Frame of a stand clamp for two burettes; 30,000 a year. Sizes in mm: x across, y along the rod, z forward from the sleeve seats.
1. A rod of 6.35 to 14 enters sideways. An M8 screw on the z axis presses it rearward with 1,000 N, reaching 27 below its knob; the top 2 is unthreaded.
2. Rubber sleeves sit at (±77.5, ±53.5): foot 12.2, bore 6.1, 14.2 deep.
3. Steel bushes sit at (±65, 0): bore 8.3, front rim at z = 0.7, rear floor's inner face at z = -17.6. M4 x 10 screws hold them through the 1.5 floor.
4. Two levers turn on each bush. Their webs, forward to z = -2.5, leave within 27.5 of the x axis.
5. Stop each lever at rest, its 12.4 round seat at (±89.5, ±47.7), and after 30 degrees, by a lug reaching z = -0.5, with 220 N.
6. Rod parallel to y within 1 degree; wiped with ethanol; one machining jig.

One piece must join a hook, four posts and two pivots, with a single machining jig. At 30,000 a year that points to die-cast A380, powder coated.

The plate is a hollow butterfly with a 2.5 mm skin and a 2 mm rim. Gaps 56 mm wide in the end walls reach z = -2, which clears the lever webs by 0.5 mm in front and at least 0.3 mm at the gap's drafted ends. The wall above each gap stops the lugs, and the plate's ends stop the seats.

The rod lies in a 90 degree V behind a 14.5 mm mouth. Two 3.5 mm cheeks and a spine carry the 1,000 N back to the thread. The V stays as cast, and its draft leans the rod by 0.7 degrees, within the limit. A recess 2 mm deep clears the screw's plain shank.

Each pivot boss tapers from 8 mm, also as cast, inside the bush. It ends 0.5 mm short of the bush's floor, so the M4 screw clamps the bush itself. Ribs 0.3 mm proud key the sleeves.

The model, in CadQuery:

```python
"""Body."""

import cadquery as cq
from math import cos, hypot, radians, sin, tan

DRAFT, CORE_DRAFT, LEAST_DRAFT = 1.5, 3, 1
SLOPE = tan(radians(DRAFT))
POST_X, POST_Y, CORNER_R = 77.5, 53.5, 6.5
WAIST, WAIST_R, ARM_ANGLE, END_R, END_ANGLE = 31, 28, 66, 20, 8
RIDGE, RIDGE_R, ROOF_ANGLE, BACK, EDGE_R = 4.8, 40, 6, -6.3, 1.5
TRIM_Y = POST_Y + CORNER_R - 0.3  # trimming the gates leaves a small flat on two corners
GAP_W, GAP_Z = 56, -2  # the levers pass under the end wall, clear of the gap's ends
COLLAR_D, COLLAR_TOP, COLLAR_R, SEAT_H = 12.5, 6.5, 0.8, 4
SCREW_D = 8
RECESS_D, RECESS_H = 8.4, 2  # room in the collar for the screw's plain shank
SKIN, WALL, RIB, RIB_L, RIB_Z = 2.5, 2, 2, 86, -1.5  # hollow back with one rib
POST_D, POST_H = 6.5, 14  # cores of the sleeves
KNURLS, KNURL_D, KNURL_PROUD, KNURL_H = 5, 2.4, 0.3, 12  # ribs that key a sleeve and let its air out
HOOK_W, HOOK_LEAN, CHEEK, CHEEK_R, HOOK_Z = 21, 0.3, 3.5, 1, -34.5
VEE_Z, LIP_Z, LIP_X, CEILING, THROAT_X, CHANNEL_X, CHEEK_X = -26.5, -21.1, -8.6, -6.6, 7.2, 9.2, 16.5
VEE_R, FLANK_R = 2, 6  # the V's corners are rounded against cracks
LEAD_IN = 1
VEE_DRAFT = 0.5  # the V is left as cast; its draft leans the rod by 0.7 degrees
LIP = [(LIP_X, BACK, 0), (LIP_X + 0.4, -24, 0)]
CHEEK_LINE = [*LIP, (-6.8, HOOK_Z, 2.5), (7.5, HOOK_Z, 2.5), (10.8, -30.5, 3), (CHEEK_X, BACK, 0)]
CHANNEL_LINE = [*LIP, (0, VEE_Z - 6.5, 4), (CHANNEL_X - 0.3, -29, 4), (CHANNEL_X, BACK, 0)]
SPINE_W, SPINE_X = 5.5, 20  # a rib down the hook's back carries the screw's thrust
SPINE_LINE = [(0, BACK, 0), (0, VEE_Z - 3, 0), (4, VEE_Z - 3, 0), (SPINE_X - 0.5, -19.5, 8), (SPINE_X, BACK, 0)]
PIVOT_X = 65
ROOT_TOP = 0
END_PLAY = 0.5
HUB_END = -17.5
SHIM_D = 14
SHIM_T = 0.5
BOSS_D = 8
PIVOT_SCREW_D = 4
TAP_DRILL = 3.3
TAP_DEPTH = 11.5
HOLE_DEPTH = 14
FACE_PLAY = END_PLAY / 5
SHIM_GAP = SHIM_T + 2 * FACE_PLAY
SHOULDER_Z, FLANGE_Z = ROOT_TOP + SHIM_GAP, HUB_END - FACE_PLAY
BOSS_END = FLANGE_Z + 0.5
SPOOL_FOOT_D = 12.2


def rounded(points):
    """A face through (x, y, corner radius) points."""
    face = cq.Sketch().polygon([p[:2] for p in (*points, points[0])])
    for x, y, radius in points:
        if radius:
            face = face.reset().vertices(cq.selectors.NearestToPointSelector((x, y, 0))).fillet(radius)
    return face.reset()


def boss(d, height, end_r=0, slope=SLOPE):
    """A drafted round boss, d across at z = 0; it hangs down if its height is negative."""
    profile = rounded([(0, 0, 0), (d / 2, 0, 0), (d / 2 - abs(height) * slope, height, end_r), (0, height, 0)])
    return cq.Workplane("XZ").placeSketch(profile).revolve(360, (0, 0, 0), (0, 1, 0))


def post():
    """The ribbed core of a sleeve, with a blend at its root."""
    r = POST_D / 2
    profile = rounded([(0, -1, 0), (r + 1, -1, 0), (r + 1, 0, 0), (r, 0, 0.8), (r - POST_H * SLOPE, POST_H, 1), (0, POST_H, 0)])
    core = cq.Workplane("XZ").placeSketch(profile).revolve(360, (0, 0, 0), (0, 1, 0))
    knurl = boss(KNURL_D, KNURL_H, 0.7).val()
    knurls = (
        cq.Workplane("XY", origin=(0, 0, -0.5))
        .polarArray(r + KNURL_PROUD - KNURL_D / 2, 0, 360, KNURLS)
        .eachpoint(lambda loc: knurl.moved(loc), True)
    )
    return core.union(knurls)


def body_plan(inset=0):
    corner_r, waist, end_r = CORNER_R - inset, WAIST / 2 - inset, END_R + inset
    half, middle = radians(90 + ARM_ANGLE + END_ANGLE) / 2, radians(90 + ARM_ANGLE - END_ANGLE) / 2
    reach = corner_r / cos(half)
    tip_x, tip_y = POST_X + reach * cos(middle), POST_Y + reach * sin(middle)
    root_x = tip_x - (tip_y - waist) / tan(radians(ARM_ANGLE))
    nose_x = tip_x - tip_y * tan(radians(END_ANGLE))
    arm = [(tip_x, tip_y, corner_r), (root_x, waist, WAIST_R + inset)]
    return rounded([
        (nose_x, 0, end_r),
        *arm,
        *[(-x, y, r) for x, y, r in reversed(arm)],
        (-nose_x, 0, end_r),
        *[(-x, -y, r) for x, y, r in arm],
        *[(x, -y, r) for x, y, r in reversed(arm)],
    ])


def roof(ridge):
    """All that lies under the plate's two slopes."""
    reach = POST_Y + 2 * CORNER_R
    eaves = ridge - reach * tan(radians(ROOF_ANGLE))
    profile = rounded([(-reach, BACK - 1, 0), (reach, BACK - 1, 0), (reach, eaves, 0), (0, ridge, RIDGE_R), (-reach, eaves, 0)])
    return cq.Workplane("YZ", origin=(-2 * POST_X, 0, 0)).placeSketch(profile).extrude(4 * POST_X)


def rim(faces):
    """The edges round a patch of faces."""
    edges = [e for f in faces for e in f.Edges()]
    return [e for e in edges if sum(e.isSame(other) for other in edges) == 1]


def crest(part):
    """The edges between a part's roof and its walls."""
    return rim([f for f in part.faces().vals() if f.normalAt().z > 0.9 and f.Center().z > GAP_Z / 2])


def bridge_plan(grow=0):
    """The bridge over the hook, and the roots of its cheeks and spine."""
    outer = HOOK_W / 2 + HOOK_LEAN
    inner = outer - CHEEK - 3 * HOOK_LEAN
    side = [
        (LIP_X - grow, outer + grow),
        (CHEEK_X + grow, outer + grow),
        (CHEEK_X + grow, inner - grow),
        (CHANNEL_X + grow, inner - grow),
        (CHANNEL_X + grow, SPINE_W / 2 + grow),
        (SPINE_X + grow, SPINE_W / 2 + grow),
    ]
    return side + [(x, -y) for x, y in reversed(side)]


def body_hollow():
    """The room behind the plate."""
    back = cq.Workplane("XY", origin=(0, 0, BACK))
    room = back.placeSketch(body_plan(WALL)).extrude(RIDGE - BACK, taper=CORE_DRAFT).intersect(roof(RIDGE - SKIN))
    rib_grow = 2 * (RIDGE - RIB_Z) * tan(radians(CORE_DRAFT))
    rib = (
        cq.Workplane("XY", origin=(0, 0, RIB_Z))
        .slot2D(RIB_L, RIB)
        .workplane(offset=RIDGE - RIB_Z)
        .slot2D(RIB_L + rib_grow, RIB + rib_grow)
        .loft()
    )
    room = room.cut(rib)
    room = room.newObject(crest(room)).fillet(0.8)
    gaps = (  # gaps in the end walls
        cq.Workplane("XY", origin=(0, 0, BACK))
        .rarray(2 * POST_X, 1, 2, 1)
        .rect(2 * CORNER_R, GAP_W)
        .extrude(GAP_Z - BACK, taper=CORE_DRAFT)
    )
    bridge = (
        cq.Workplane("XY", origin=(0, 0, BACK))
        .polyline(bridge_plan())
        .close()
        .workplane(offset=RIDGE - BACK)
        .polyline(bridge_plan((RIDGE - BACK) * SLOPE))
        .close()
        .loft()
    )
    return room.union(gaps).cut(bridge)


def throat():
    """The inside of the hook, widening toward its slide; the named sizes hold at its narrow end."""
    start, out = -HOOK_W / 2 - 1, LIP_X - 3
    sections = []
    for y in (start, WAIST / 2 + 1):
        wider, drop = (y - start) * tan(radians(LEAST_DRAFT)), (y - start) * tan(radians(VEE_DRAFT)) * 2**0.5
        wall, top, apex, lip = THROAT_X + wider, CEILING + wider, VEE_Z - drop, LIP_Z - drop
        section = rounded([(out, lip - 3 - LEAD_IN, 0), (LIP_X + LEAD_IN, lip, 1), (apex - lip, lip, 0.8), (0, apex, VEE_R),
                           (wall, apex + wall, FLANK_R), (wall, top, 3), (out, top, 0)])
        sections.append(section.moved(cq.Location((0, 0, -y))))
    return cq.Workplane("XZ").placeSketch(*sections).loft(ruled=True)


def spine():
    root = SPINE_W / 2
    end = root - (BACK - HOOK_Z) * tan(radians(LEAST_DRAFT))
    drafted = (
        cq.Workplane("YZ", origin=(-HOOK_W, 0, 0))
        .polyline([(-end, HOOK_Z), (end, HOOK_Z), (root, BACK), (-root, BACK)])
        .close()
        .extrude(2 * HOOK_W)
    )
    return cq.Workplane("XZ", origin=(0, SPINE_W, 0)).placeSketch(rounded(SPINE_LINE)).extrude(2 * SPINE_W).intersect(drafted)


def hook():
    """Two cheeks and a spine, joined by a channel."""
    y = HOOK_W / 2
    slab = (
        cq.Workplane("YZ", origin=(-HOOK_W, 0, 0))
        .polyline([(y - CHEEK, HOOK_Z), (y, HOOK_Z), (y + HOOK_LEAN, BACK), (y - CHEEK - 2 * HOOK_LEAN, BACK)])
        .close()
        .extrude(2 * HOOK_W)
    )
    cheek = (
        cq.Workplane("XZ", origin=(0, HOOK_W, 0))
        .placeSketch(rounded(CHEEK_LINE))
        .extrude(2 * HOOK_W)
        .intersect(slab)
        .edges()
        .filter(lambda e: e.Center().y > y - 0.1 and e.Center().z < BACK - 1)
        .fillet(CHEEK_R)
    )
    channel_y = y - CHEEK / 2
    channel = cq.Workplane("XZ", origin=(0, channel_y, 0)).placeSketch(rounded(CHANNEL_LINE)).extrude(2 * channel_y)
    return channel.union(cheek).union(cheek.mirror("XZ")).union(spine())


def body_blank():
    """The body without its holes."""
    body = (
        cq.Workplane("XY", origin=(0, 0, BACK))
        .placeSketch(body_plan())
        .extrude(RIDGE + 1 - BACK, taper=CORE_DRAFT)
        .intersect(roof(RIDGE))
    )
    body = body.newObject(crest(body)).fillet(EDGE_R)
    body = (
        body.union(boss(COLLAR_D, SEAT_H, 0.7).translate((0, 0, COLLAR_TOP - SEAT_H)))
        .edges()
        .filter(lambda e: hypot(e.Center().x, e.Center().y) < COLLAR_D and e.BoundingBox().zmax < RIDGE)
        .fillet(COLLAR_R)
    )
    foot = boss(SPOOL_FOOT_D + 2 * SEAT_H * SLOPE, SEAT_H).translate((0, 0, -SEAT_H)).union(post()).val()
    posts = cq.Workplane("XY").rarray(2 * POST_X, 2 * POST_Y, 2, 2).eachpoint(lambda loc: foot.moved(loc), True)
    body = body.union(posts).cut(body_hollow())
    pivot = (
        cq.Workplane("XY", origin=(0, 0, SHOULDER_Z))
        .circle(SHIM_D / 2)
        .extrude(RIDGE - SKIN / 2 - SHOULDER_Z)
        .union(boss(BOSS_D, BOSS_END - SHOULDER_Z, 0.5, tan(radians(LEAST_DRAFT))).translate((0, 0, SHOULDER_Z)))
    )
    body = body.union(pivot.translate((PIVOT_X, 0, 0))).union(pivot.translate((-PIVOT_X, 0, 0)))
    gates = cq.Workplane("XY", origin=(0, TRIM_Y, 0)).box(4 * POST_X, 2 * CORNER_R, 8 * CORNER_R, centered=(True, False, True))
    return body.union(hook()).cut(throat()).cut(gates)


body = (
    body_blank()
    .copyWorkplane(cq.Workplane("XY", origin=(0, 0, COLLAR_TOP)))
    .pushPoints([(0, 0)])
    .cboreHole(SCREW_D, RECESS_D, RECESS_H, COLLAR_TOP - CEILING + 1)
)
for diameter, depth in ((PIVOT_SCREW_D, TAP_DEPTH), (TAP_DRILL, HOLE_DEPTH)):
    body = body.cut(
        cq.Workplane("XY", origin=(0, 0, BOSS_END))
        .pushPoints([(PIVOT_X, 0), (-PIVOT_X, 0)])
        .circle(diameter / 2)
        .extrude(depth)
    )

result = body
```
